Inside a mobile robot, a tray with about 3 kg of electronics floats on four rubber mounts. Each mount needs a small support on the steel side wall of the frame.

- The mount has a round foot of 15 mm and an M4 stud 6 mm long, pointing down. Its axis stands 25 mm from the wall's face.
- The foot's seat is level, 200 mm above the floor.
- A battery slides past below the tray. Its side is 40 mm from the wall's face and its top 195 mm above the floor, so the support must stay clear of it.
- Load: a quarter of the tray at 5 g, about 37 N, downward or upward.
- Indoors, dry, with steady vibration.
- Needed: 1,200 a year.

A flat tongue is enough here. At 37 N and 25 mm the moment at the wall is 0.93 N m, and a section 30 wide and 6 thick sees 930/180 = 5 N/mm². The thickness comes from the stud: 6 mm of thread takes its full length without a nut, which nobody could reach once the battery is in.

I laser-cut it from S235 plate and weld its straight 30 mm edge to the wall. The M4 hole lies 25 from that edge.

The free end stops 11 past the hole. That backs the whole 15 mm foot and leaves 4 mm to the battery's side, which matters because the lug's lower face is 1 below the battery's top. The two free corners have R8, so they don't catch cables or hands. The outline is symmetrical, so the lug fits either wall.

The model, in OpenSCAD:

```openscad
// Tray lug. The origin lies on the mount's axis in the lug's lower face, 194 above the floor; the wall's face is at x = 25.
// SIDE_X and MOUNT_X are the distances of wall and mount from the robot's middle.

$fn = 96;

PLATE = 6;
SIDE_X = 150;
LUG_W = 30;
MOUNT_X = 125;

END_X = -11;
CORNER_R = 8;
HOLE_R = 2;
eps = 0.01;

module outline() {
    hull() {
        for (side = [-1, 1])
            translate([END_X + CORNER_R, side * (LUG_W / 2 - CORNER_R)])
                circle(CORNER_R);
        translate([0, -LUG_W / 2])
            square([SIDE_X - MOUNT_X, LUG_W]);
    }
}

difference() {
    linear_extrude(PLATE)
        outline();
    translate([0, 0, -eps])
        cylinder(r = HOLE_R, h = PLATE + 2 * eps);
}
```
